- Floor of a muffle furnace chamber; a second one, turned over, is its roof. That makes 800 a year.
- Datum: chamber axis. The chamber is 150 x 150 mm, so the hearth surface lies 75 mm below the axis.
- Heater walls stand left and right: 25 mm thick, 166 mm high, inner faces 75 mm from the axis. They must not lean into the chamber, and the roof rests on them.
- Backup insulation starts 115 mm below the axis and supports the floor fully.
- Side liners stand 100 mm from the axis on both sides.
- Front and back boards are 260 mm apart.
- Load on the floor: up to 50 N of ware, for instance twelve crucibles 40 mm across, set down with tongs and not dragged.
- Chamber at 1100 °C; heater wire close by at up to 1330 °C.

One shape has to serve as hearth and as roof, so the board is symmetrical and the roof is the same piece turned over.

It is fibre board of the 1430 °C grade, which covers the 1330 °C of the wire nearby. The block is sawn to 200 x 260 x 40 mm and its two rebates are routed.

Each rebate is 25 mm wide and 8 mm deep. A heater wall stands in it, and the 8 mm shoulder keeps the wall from leaning into the chamber. The joint also turns a corner there, so no straight gap runs from the chamber to the side liner.

The surface is soft but the load is low: 50 N on twelve feet of 40 mm is 50 / (12 x 1257 mm²), or 3.3 kPa. As a roof, the board weighs about 0.6 kg and spans 150 mm. That gives 5.8 x 150 / 8 = 109 N mm on 260 x 40² / 6 mm³, under 0.002 MPa.

CAD program (FreeCAD, mm):

```python
"""Hearth board."""

import FreeCAD as App
import Part
from FreeCAD import Vector

BOTH = (-1, 1)
MOUTH = 75
END_Y = 320
WALLS_Y = 60
HEATER_T = 25
HEARTH_T = 40
REBATE = 8
HOT_X = MOUTH + HEATER_T
HOT_Z = MOUTH + HEARTH_T


def block(a, b):
    """A box between two corners."""
    low = Vector(*(min(p, q) for p, q in zip(a, b)))
    return Part.makeBox(*(abs(p - q) for p, q in zip(a, b)), low)


board = block((-HOT_X, WALLS_Y, -HOT_Z), (HOT_X, END_Y, -MOUTH))
for s in BOTH:
    board = board.cut(block((s * MOUTH, WALLS_Y, -MOUTH - REBATE), (s * HOT_X, END_Y, -MOUTH)))

result = board.removeSplitter()
Part.show(result)
```
